The main shaft of an index table carries a cam at its middle, the datum: 82.55 mm long, bore 25.4 mm, key 8 × 7 × 56 mm, held between two KM5 locknuts (M25 × 1.5) with tab washers. Two 30204 bearings (bore 20 mm) have their back faces 60 mm to either side, each on a 2 mm support washer, and 20 mm lip seals run from 80 to 87 mm. A gear unit's hollow shaft, bore 19.03 mm with a 6 mm keyway, slides on from 104 mm outward and may be fitted at either end; a small switch cam of the same bore sits at 98 to 118 mm on the other. The shaft sees 55 N m and 5.7 kN of thrust either way, in oil; 400 a year.

Everything slides on from the ends, so the shaft steps down outward: 25.39 mm under the cam, M25 × 1.5 for the nuts, 20.012 mm for bearings and seals, and 19.01 mm at both ends. It is 340 mm long and the same at each end, so the gear unit fits either way.

I turn it from 42CrMo4 as sold, at about 30 HRC, mill the seats for keys and tabs, and grind the fits between centres. Run-outs 1.5 mm wide let the wheel reach the shoulders at 58 mm, where the support washers give the bearings a full face.

The weakest place is the keyed end. Its 3.5 mm deep seat leaves 15.5 mm, where 55 N m gives 16 × 55,000 / (π × 15.5³) = 75 MPa. This steel needs no hardening for that.

CAD program (build123d, mm):

```python
"""Camshaft."""

import math
from build123d import *

M25_FINE = (25, 1.5)
LEAD_IN = 1
CENTRE_HOLE, UNDERCUT = 4.25, (1.5, 0.25)  # on ground shafts: a centre's mouth; width and depth of the wheel's run-out
TIGHT = 0.012
CAM_KEY = (8, 7, 56, 4, 3.3)
INPUT_KEY = (6, 6, 40, 3.5, 2.8)
CAM_BEARING = (20, 47, 15.25)
CAM_BORE = 25.4
CAM_SEAT_D = 25.39
SHAFT_END_X = 170
SHAFT_END_D = 19.01
INPUT_KEY_X = 146
CONE_X, THREAD_RELIEF = 60, (37.5, 40.5, 22.7)  # the relief's ends and diameter
CONE_WASHER = (20.1, 28, 2)  # DIN 988 S; it gives the cone the shoulder that the thread lacks
SHOULDER_X = CONE_X - CONE_WASHER[2]
TAB_W = 5
TAB_SEAT, TAB_SEAT_X = (TAB_W, 3, 23, 2.2, 0), 50  # sized like a key
CARTRIDGE_X = 92


def outline(points):
    """A flat face through the points, facing up."""
    face = Face(Wire.make_polygon(points))
    return face if face.normal_at().Z > 0 else Face(Wire.make_polygon(points[::-1]))


def half_section(*points):
    """The section (radius, z) of a piece that is round about z."""
    return Plane.XZ * outline(points)


def centre_hole(z, side):
    """The corners of a 60 degree centre in a shaft's end, from its mouth to the axis."""
    return [(CENTRE_HOLE / 2, z), (0, z - side * CENTRE_HOLE * math.sqrt(3) / 2)]


def undercut(radius, z, side):
    """The corners of a grinding run-out, from the shoulder at z onto its journal."""
    width, depth = UNDERCUT
    return [(radius - depth, z), (radius - depth, z + side * width), (radius, z + side * width)]


def keyseat(key, shaft_d, z, corner=0.0):
    """A round-ended seat on the +x side of a shaft along z."""
    width, height, length, depth, _ = key
    with BuildPart() as seat:
        with BuildSketch(Plane((shaft_d / 2 - depth, 0, z), (0, 0, 1), (1, 0, 0))):
            SlotOverall(length, width)
        extrude(amount=height)
        if corner:
            fillet(seat.edges().group_by(Axis.X)[0], corner)
    return seat.part


seat, thread, journal, end = CAM_SEAT_D / 2, M25_FINE[0] / 2, (CAM_BEARING[0] + TIGHT) / 2, SHAFT_END_D / 2
(relief_from, relief_to, relief_d), step_z = THREAD_RELIEF, CARTRIDGE_X + 2
with BuildPart() as shaft:
    revolve(half_section(
        (0, 0), (seat, 0), (seat, relief_from - LEAD_IN), (thread, relief_from), (relief_d / 2, relief_from), (relief_d / 2, relief_to), (thread, relief_to),
        (thread, SHOULDER_X - LEAD_IN), (thread - LEAD_IN, SHOULDER_X), *undercut(journal, SHOULDER_X, 1), (journal, step_z), (end, step_z + 1.5),
        (end, SHAFT_END_X - LEAD_IN), (end - LEAD_IN, SHAFT_END_X), *centre_hole(SHAFT_END_X, 1)))
    add(keyseat(INPUT_KEY, SHAFT_END_D, INPUT_KEY_X), mode=Mode.SUBTRACT)
    add(keyseat(TAB_SEAT, M25_FINE[0], TAB_SEAT_X), mode=Mode.SUBTRACT)
    mirror(about=Plane.XY)
    add(keyseat(CAM_KEY, CAM_BORE, 0), mode=Mode.SUBTRACT)

result = shaft.part
```
